Design the hub of a 160 mm drive wheel, 40 mm wide, for an indoor rack-carrying robot; 800 are needed a year. Measured outward from the wheel's inner face, a gearbox nose 70 mm in diameter reaches in to 24 mm. Its turning flange ends at 28 mm, with a 31.5 mm pilot 5 mm long and six M6 threads on a 50 mm circle. Outside, a cover is held by six M4 screws on a 118 mm circle and centred by a 69.8 mm spigot, 2 mm long; it leaves room for the flange screws' heads. A polyurethane tread 7 mm thick is moulded round the hub. The wheel carries up to 0.9 kN and passes 54 N·m at peak.

With the flange deep inside the wheel, the hub becomes a cup, so the floor's load acts over the gearbox and not out beyond it. I turn it from a slice of 6061-T6; pilot, web and rim come from one chucking and run true to each other.

The rim is 146 mm in diameter, which leaves 7 mm for the tread, and is knurled to key it. The cup is 104 mm wide and 28 mm deep, 17 mm clear of the gearbox all round. An 8 mm web takes the six M6 screws; at peak torque each passes 54 / 0.025 / 6 = 360 N.

A 70 mm dish, 4 mm deep, centres the cover. The M4 threads lie in the 21 mm thick rim, 11 mm deep, where they miss both tread and cup.

The model, in build123d:

```python
"""Wheel hub. z runs outward from the wheel's inner face. The gearbox reaches into it, up to the web. The rim is knurled to key the tread."""

import math
from build123d import *

WHEEL_D = 160
WHEEL_W = 40
TREAD_T = 7
HUB_D, HUB_ROOM, HUB_WEB, HUB_DISH = WHEEL_D - 2 * TREAD_T, 104, (28, 36), 70
FLANGE_PCD, FLANGE_PILOT = 50, 31.5  # ISO 9409-1-50-4-M6 circle and pilot, with six bolts
CAP_PCD = 118
PITCH = {3: 0.5, 4: 0.7, 5: 0.8, 6: 1.0, 8: 1.25, 10: 1.5}
CLEAR = {3: 3.4, 4: 4.5, 5: 5.5, 6: 6.6, 8: 9, 10: 11}
LEAD_IN = 0.5
UP = (0, 0, 1)
HANGING = (Align.CENTER, Align.CENTER, Align.MAX)


def sin(degrees):
    return math.sin(math.radians(degrees))


def cos(degrees):
    return math.cos(math.radians(degrees))


def ring_of(pcd, count, first=0):
    return [(pcd / 2 * cos(first + 360 * k / count), pcd / 2 * sin(first + 360 * k / count)) for k in range(count)]


def facing(point, way, x_way=None):
    """A place whose z points along way."""
    return Location(Plane(point, x_dir=x_way, z_dir=way))


def level(points, z, way=UP, shift=(0, 0)):
    return [facing((x + shift[0], y + shift[1], z), way, (1, 0, 0)) for x, y in points]


def holes(places, d, depth):
    """Holes that run in from each place, against its z."""
    with Locations(*places):
        Cylinder(d / 2, depth, align=HANGING, mode=Mode.SUBTRACT)


def tapped(places, size, depth):
    """Blind threads, with the core hole three pitches deeper."""
    holes(places, size, depth)
    holes(places, size - PITCH[size], depth + 3 * PITCH[size])


def polygon(points, plane=Plane.XY):
    """A sketch through corners (u, v) or (u, v, radius)."""
    with BuildSketch(plane) as sketch:
        with BuildLine():
            Polyline(*[p[:2] for p in points], close=True)
        make_face()
        for p in points:
            if len(p) > 2:
                fillet(sketch.vertices().sort_by_distance((p[0], p[1], 0))[0], p[2])
    return sketch.sketch


def turned(profile):
    """The half section (radius, z) of a round piece, to be revolved about z."""
    return polygon(profile, Plane.XZ)


FLANGE_BOLTS, CAP_SCREWS, CAP_THREAD_L = ring_of(FLANGE_PCD, 6, 30), ring_of(CAP_PCD, 6), 11

(web0, web1), c = HUB_WEB, LEAD_IN
with BuildPart() as hub:
    revolve(turned([(HUB_ROOM / 2, 0), (HUB_D / 2, 0), (HUB_D / 2, WHEEL_W), (HUB_DISH / 2, WHEEL_W), (HUB_DISH / 2, web1), (FLANGE_PILOT / 2, web1), (FLANGE_PILOT / 2, web0 + c),
                    (FLANGE_PILOT / 2 + c, web0), (HUB_ROOM / 2, web0, 2)]), Axis.Z)
    holes(level(FLANGE_BOLTS, web1), CLEAR[6], web1 - web0)
    tapped(level(CAP_SCREWS, WHEEL_W), 4, CAP_THREAD_L)

result = hub.part
```
